- Joins a mitre gear in a greased room to a belt pulley in a dry one, in a robot's wrist.
- Datum: the apex of the mitre gears, with heights along the shaft.
- Gear: 10 mm bore, 3 mm key; back face at 33, front at 17.6 (module 1.5, 28 teeth, 7 mm wide) or 10.3 (module 1.25, 20 teeth, 5 mm wide). It slides up to a shim of 0.6 to 1.4 mm, which sets it, and is then clamped from its front by an M4 screw, 12 or 20 mm long, on a 2 mm washer.
- Bearings 10 x 22 x 6: from 34 to 40 and from 66 to 72.
- Lip seal 12 x 19 x 5: from 41 to 46. The shaft enters it gear end first.
- Pulley: 10 mm bore, 3 mm key, from 72 to 87.5, clamped from outside by an M4 x 10 screw on a 2 mm disc.
- 3.8 Nm at peak, reversing, with 300 N of belt pull at 82, preload included; up to 4,400 rpm.
- 1,200 a year.

The seal sets the material. Its lip runs fast on a 12 mm track, which must be hard and ground, while keyways and threads are better left tough. 42CrMo4 allows both: I turn the shaft from bar, induction harden only the collar, and grind it and the bearing seats.

That collar runs from 40 to 66 mm, so its two ends are also the shoulders for the bearings' inner rings. A short taper on the gear side, from 11.4 to 12 mm, leads it into the lip.

Each end has a keyway and an M4 thread. The shaft starts at 18.5 mm, behind the front of either gear, and stops at 87 mm, 0.5 mm inside the pulley. Both end screws therefore clamp the hub and not the shaft. Bearing seats are 0.006 mm over 10 mm and the seats of pulley and gear 0.01 mm under, so both slide on. At the bearing's 10.006 mm, the gear's 10 mm bore would be 0.006 mm tight and would not slide to its shim. Its seat of 9.99 mm therefore runs from the gear end to 33.5 mm, 0.1 mm past the gear's back on the thinnest shim, and a taper from there to 34 mm leads the bearing onto its own seat.

Belt pull, 13 mm beyond the bearing's middle, bends the shaft to about 40 MPa there. The small gear bends it more: 3.8 Nm at its teeth's mean radius of 10.7 mm make 354 N, 26.3 mm from the middle of the other bearing, and so about 95 MPa. Quenched and tempered 42CrMo4 bears over 400 MPa in reversed bending, so that even a keyway that doubles the stress leaves a factor of two.

The model, in CadQuery:

```python
"""Cross shaft."""

import math
import cadquery as cq

LEAD_IN = 0.5  # chamfer on seats and spigots
SEAT = 0.012  # a bearing's interference on its shaft: k5 (half of it at 10 mm)
DRILL_POINT = math.tan(math.radians(20))
PITCH = {4: 0.7}
TAP_DRILL = {4: 3.3}


def turned(corners):
    """Revolves corners (radius, height) about the z axis."""
    return cq.Workplane("XZ").polyline(corners).close().revolve(360, (0, 0, 0), (0, 1, 0))


def tapped(d, depth, mouth, way):
    """A tapped hole's cutter along z; way: 1 into the shaft from below, -1 from above."""
    r, core = d / 2, TAP_DRILL[d] / 2
    drilled = depth + 3 * PITCH[d]  # depth of the drill's full diameter
    profile = [(0, 0), (r, 0), (r, depth), (core, depth), (core, drilled), (0, drilled + core * DRILL_POINT)]
    return turned([(x, mouth + way * z) for x, z in profile])


BEARINGS = {"6900": (10, 22, 6)}
SEALS = {"Cross seal": (12, 19, 5)}
KEY = dict(width=3, length=10, sunk=1.8)  # DIN 6885 A
BEVEL = dict(back=33, key=26.5)  # distances from the cones' apex
SHIM = dict(thick=1, range=0.4)
PULLEY = dict(width=11, disc=2)
CROSS = dict(d=10, pulley=9.99, collar=SEALS["Cross seal"][0], start=18.5, near=BEVEL["back"] + SHIM["thick"], bearing=66, teeth=76.5, key=80, end=87)  # heights from the bevels' apex
DISC_SCREW = (4, 10)

PULLEY_SEAT, PULLEY_END = CROSS["bearing"] + BEARINGS["6900"][2], CROSS["teeth"] + PULLEY["width"]
COLLAR_START = CROSS["near"] + BEARINGS["6900"][2]
GEAR_SEAT_END = BEVEL["back"] + SHIM["range"] + 0.1  # the gear slides on a seat like the pulley's, which ends just past its back on the thinnest shim

pulley_r = CROSS["pulley"] / 2
bearing_r = (CROSS["d"] + SEAT / 2) / 2
collar_r = CROSS["collar"] / 2

# tapers lead the bearing onto its seat and the collar into its seal
CROSS_SHAFT_SHAPE = [
    (0, CROSS["start"]),
    (pulley_r - LEAD_IN, CROSS["start"]),
    (pulley_r, CROSS["start"] + LEAD_IN),
    (pulley_r, GEAR_SEAT_END),
    (bearing_r, CROSS["near"]),
    (bearing_r, COLLAR_START),
    (collar_r - 0.3, COLLAR_START),
    (collar_r, COLLAR_START + 1),
    (collar_r, CROSS["bearing"]),
    (bearing_r, CROSS["bearing"]),
    (bearing_r, PULLEY_SEAT),
    (pulley_r, PULLEY_SEAT + 1),
    (pulley_r, CROSS["end"] - LEAD_IN),
    (pulley_r - LEAD_IN, CROSS["end"]),
    (0, CROSS["end"]),
]

keyways = (
    cq.Workplane("YZ", origin=(CROSS["d"] / 2, 0, 0))
    .pushPoints([(0, CROSS["key"]), (0, BEVEL["key"])])
    .slot2D(KEY["length"], KEY["width"], 90)
    .extrude(-KEY["sunk"])
)

# clamps disc, pulley and inner ring against the collar
screw_d, screw_length = DISC_SCREW
grip = PULLEY_END + PULLEY["disc"] - CROSS["end"]
disc_thread = tapped(screw_d, screw_length - grip + 2 * PITCH[screw_d], CROSS["end"], -1)
bevel_thread = tapped(4, 11.5, CROSS["start"], 1)

result = turned(CROSS_SHAFT_SHAPE).cut(keyways).cut(disc_thread).cut(bevel_thread)
```
